A bank of monitors, about 130 kg with its carriage, rolls under a hospital ceiling on two rails 100 mm to each side of a centre line, and each end of the run needs a stop that survives an arrival at 0.5 m/s. Two rubber buffers of 100 N/mm, 30 mm across with M8 studs 20 mm long, have to face the carriage 56 mm below the ceiling and 22 mm to each side of the centre line; they pass on 2.5 kN. The rails end 5 mm short of the buffers' mounting plane, and the ceiling offers M10 threads 35 mm beyond it, at 55 and 100 mm to each side; 600 stops make up a year's need.

The stop turns a level push into a pull on the ceiling, which is what an angle does. Standard 80 x 80 x 10 mm steel angle is sawn to 260 mm, drilled, tapped and powder-coated.

The length takes in all four ceiling threads. The foot points away from the carriage, so a push presses its outer edge against the ceiling. With the threads 45 mm from that edge, the screws share 2.5 kN x 56 / 45 = 3.1 kN, about 0.8 kN each.

The hanging leg bends most at the corner: 2.5 kN x 46 mm = 115 N m. The buffers push only on its middle; spread at 45 degrees, the load reaches 44 + 2 x 46 = 136 mm of 10 mm steel there. That is about 51 MPa, where plain structural steel yields at 235 MPa.

The buffers' studs screw straight into M8 threads through the leg, so there are no loose nuts overhead. The 80 mm leg backs the buffers fully.

CAD program (CadQuery, mm):

```python
"""Ceiling stop, drawn upside down: z runs down from the ceiling at z = 0, and x runs away from the carriage, from the buffers' mounting plane at x = 0."""

import cadquery as cq

CLEARANCE_M10 = 11  # ISO 273
GUIDE_25_HEIGHT = 40
BUMPER_D = 8
BUMPER_SPREAD = 22
BUFFER_T = 20
CEILING_PLATE_T = 12
CEILING_ANGLE, CEILING_ANGLE_T, CEILING_STOP_HALF = 80, 10, 130
CEILING_BUMPERS = [(y, GUIDE_25_HEIGHT + (CEILING_PLATE_T + BUFFER_T) / 2) for y in (-BUMPER_SPREAD, BUMPER_SPREAD)]
CEILING_STOP_SCREWS = [(35, y) for y in (-55, 55, -100, 100)]

stop = (
    cq.Workplane("XZ")
    .polyline([
        (0, 0),
        (CEILING_ANGLE, 0),
        (CEILING_ANGLE, CEILING_ANGLE_T),
        (CEILING_ANGLE_T, CEILING_ANGLE_T),
        (CEILING_ANGLE_T, CEILING_ANGLE),
        (0, CEILING_ANGLE),
    ])
    .close()
    .extrude(CEILING_STOP_HALF, both=True)
    # Clearance holes
    .copyWorkplane(cq.Workplane("XY"))
    .pushPoints(CEILING_STOP_SCREWS)
    .circle(CLEARANCE_M10 / 2)
    .cutBlind(CEILING_ANGLE_T)
    # Tapped holes, through the wall
    .copyWorkplane(cq.Workplane("YZ"))
    .pushPoints(CEILING_BUMPERS)
    .circle(BUMPER_D / 2)
    .cutBlind(CEILING_ANGLE_T)
)

result = stop
```
